- Non-rotating, wearing half of a dry cone brake in a honey extractor's gearbox.
- Datum: the room's ceiling, where the top of the part rests when the brake is off.
- Below it spins a stainless drum with a conical hollow: 28 mm wide at its rim, 5.5 mm below the datum; 17 degrees to the axis; flat floor 11.5 mm below the datum.
- From above, a 12.7 mm rod presses with up to 100 N. Its M6 x 1 end, 8 mm long, enters the part and lifts it again with 4 to 7 N, or up to 10 N when worn out.
- Travel: 1.5 mm when new, 3 mm when worn out.
- The room is 39.5 mm long: one end is 21.5 mm from the drum's axis, the other 18 mm. Its two side walls, at equal distances from the axis, are 34 mm apart at the first end and draw in to 33.2 mm at the second. These walls may take the braking torque of 1.1 Nm.
- About 300 J a stop, from up to 300 rpm.
- Replaceable by the user. 1,500 a year.

The walls are there to take the torque, so the top is a rectangular flange, 34.6 x 32.6 mm and 2.5 mm thick, that slides between them and cannot turn. No key or pin is needed.

Under it stands a cone at 17 degrees, 25.2 mm across at its end. It meets the drum after 1.5 mm. After another 1.5 mm of wear the cone reaches the drum's floor and the flange its rim, so the end of life is plain. New, it touches over a height of 4.5 mm, about 390 mm². The normal force is 93 / sin 17° = 318 N, or 0.8 MPa.

I mould it in glass-filled nylon, which runs dry on steel. A ring-shaped hollow between the cone and an 11 mm hub avoids a thick lump that would sink. A core pin moulds a 5 mm hole right through the hub, which leaves a 3 mm wall instead of a solid post, and the hole is then tapped M6. Its thread only carries the lifting force, because the rod's shoulder does the pressing.

The model, in FreeCAD:

```python
"""Brake shoe. A hollow cone under a flange, whose top is at z = 0."""

import math
import FreeCAD as App
import Part
from FreeCAD import Vector

DRAFT = 0.6  # degrees, of the moulds
WALL = 3  # of the mouldings
AXLE_H = 50
BOX_ROUND = 30.5
BOX_H = AXLE_H + BOX_ROUND
CONE_H, CONE_L, CONE_HUB, CONE_D, CONE_ANGLE = 63, 9, 3, 28, 17  # just too blunt to stick
BRAKE_STROKE, BRAKE_WEAR, ROOF_H = 1.5, 1.5, BOX_H - WALL
SHOE_L, SHOE_W, SHOE_T, SHOE_CORNER, SHOE_HUB_D = 34.6, 32.6, 2.5, 1.5, 11  # the walls of its room keep the flange from turning
SHOE_H = ROOF_H - BRAKE_STROKE - BRAKE_WEAR - CONE_H - CONE_HUB
ROD_THREAD = 6


def slope(angle):
    return math.tan(math.radians(angle))


skirt = SHOE_H - SHOE_T
tip = CONE_D / 2 - (CONE_L - CONE_HUB - BRAKE_WEAR) * slope(CONE_ANGLE)
draft = skirt * slope(DRAFT)
bottom = Vector(0, 0, -SHOE_H)

cone = Part.makeCone(tip, tip + skirt * slope(CONE_ANGLE), skirt, bottom)

# the room between the skirt and the hub, narrower towards the flange
hub = Part.makeCone(SHOE_HUB_D / 2, SHOE_HUB_D / 2 + draft, skirt, bottom)
hollow = Part.makeCone(tip - 2, tip - 2 - draft, skirt, bottom).cut(hub)

flange = Part.makeBox(SHOE_L, SHOE_W, SHOE_T, Vector(-SHOE_L / 2, -SHOE_W / 2, -SHOE_T))
upright = [e for e in flange.Edges if e.BoundBox.ZLength > SHOE_T / 2]
flange = flange.makeFillet(SHOE_CORNER, upright)

rod_hole = Part.makeCylinder(ROD_THREAD / 2, SHOE_H + 2, Vector(0, 0, -SHOE_H - 1))

shoe = flange.fuse(cone).cut(hollow).cut(rod_hole).removeSplitter()

result = shoe
Part.show(result)
```
